Please design the long member of a sheet folder's rear foot. It keeps the machine from tipping backward when two people fold a heavy sheet.

Taking distances behind the bend line, a steel joint piece 80 mm high and 40 mm wide ends at 245 mm, its underside level with the floor. Your member continues from there. A 3 mm steel cap closes the rear, and its outer face must lie at 535 mm. A 10 mm thick tab for a floor anchor joins the inner side at floor level, from 417 to 532 mm; the anchor stands 46 mm to the side of the foot's middle.

The machine tips about a line at 165 mm, with 180 N m beyond what its weight holds, shared by two feet. Floors can be damp and unheated. The yearly need is 1,000.

The joint piece sets the outline, so I take 80 x 40 mm box tube and saw it square, 287 mm long. With the 3 mm cap it reaches the required 535 mm.

The floor pushes up at the rear end with 180 / (2 × 0.37) = 243 N. At the tube's front, 290 mm away, that bends it with 70 N m. With 3 mm walls the section modulus is about 13,400 mm³, and the stress only 5 N/mm², so strength asks for nothing heavier.

The section is closed because the anchor stands 46 mm to one side. Its pull twists the foot, and an open channel of the same wall would give way to that far more.

S235 welds to the joint piece, cap and tab, and the tube needs no machining. It is painted black against damp.

The model, in build123d:

```python
"""Foot tube, modelled on end.

z = 0 is its rear end, under the cap, 532 mm behind the bend line; z runs forward to the joint piece.
y points up in the machine, from the tube's middle, 40 mm above the floor."""

from build123d import *

UPRIGHT_Y = 95
UPRIGHT_D = 140
UPRIGHT_REAR = UPRIGHT_Y + UPRIGHT_D / 2
TUBE_WALL = 3
TUBE_R = 4.5
FOOT_W = 40
FOOT_H = 80
FOOT_END = 535
LUG_L = 70
LAP_HEAD = 10
FOOT_CAP_T = 3
FOOT_START = UPRIGHT_REAR + LUG_L + LAP_HEAD


def box_section(w, h, wall=TUBE_WALL, r=TUBE_R, plane=Plane.XY):
    with BuildSketch(plane) as section:
        RectangleRounded(w, h, r)
        RectangleRounded(w - 2 * wall, h - 2 * wall, r - wall, mode=Mode.SUBTRACT)
    return section.sketch


with BuildPart() as tube:
    extrude(box_section(FOOT_W, FOOT_H), FOOT_END - FOOT_CAP_T - FOOT_START)

result = tube.part
```
